Needed: 240 a year of the cross-piece that joins a 40 mm square slide bar to the two arms of an idler fork on a tracked carrier. From the bar's front end as datum, the idler's axis lies 135 mm ahead and 1 mm below the bar's centre, and the idler's rim, of 102 mm radius, leaves 33 mm of room; the arms are 44 mm high and 8 mm thick, with inner faces 64.4 mm apart. Through the arms come up to 4 kN of track pull toward the bar and, on a kerb, 1.4 kN upward at the axis, in mud and wet.

The upward load is the harder one. Half of 1.4 kN on each arm, 130 mm ahead of the yoke's middle, twists the short length between arm and bar with 91 N m. In a section 44 x 10 mm that is about 73 MPa of shear, against roughly 135 MPa at which S235 yields. A 6 mm plate would reach about 190 MPa and fail. The 4 kN pull adds only about 44 MPa of bending.

So the yoke is a plain 10 mm plate, laser cut from S235, which welds readily to bar and arms. It leaves 23 mm between its front face and the idler's rim.

It is as high as the arms, 44 mm, so the welds run their full height. Its 64.4 mm width sets the distance between the arms, which stand against its ends. It has no holes and is painted with the welded fork.

The part in FreeCAD (millimetres):

```python
"""Fork yoke. The arms are welded to it on a jig a little wider than the idler's bearings and spacers; the axle's nuts draw them in.

x runs across, y up and z back from the front face, so the bar's front end lies at z = 10. y = 0 is level with the idler's axis, 1 below the bar's centre.
"""

import FreeCAD as App
import Part
from FreeCAD import Vector

WHEEL_BEARING = (20, 47, 14)
IDLER_SPACER_L = 12
IDLER_STACK = 2 * WHEEL_BEARING[2] + IDLER_SPACER_L
ARM_W = 44
YOKE_T = 10
FORK_PLAY = 0.2
FORK_X = IDLER_STACK / 2 + IDLER_SPACER_L + FORK_PLAY

yoke = Part.makeBox(2 * FORK_X, ARM_W, YOKE_T, Vector(-FORK_X, -ARM_W / 2, 0))

result = yoke
Part.show(result)
```
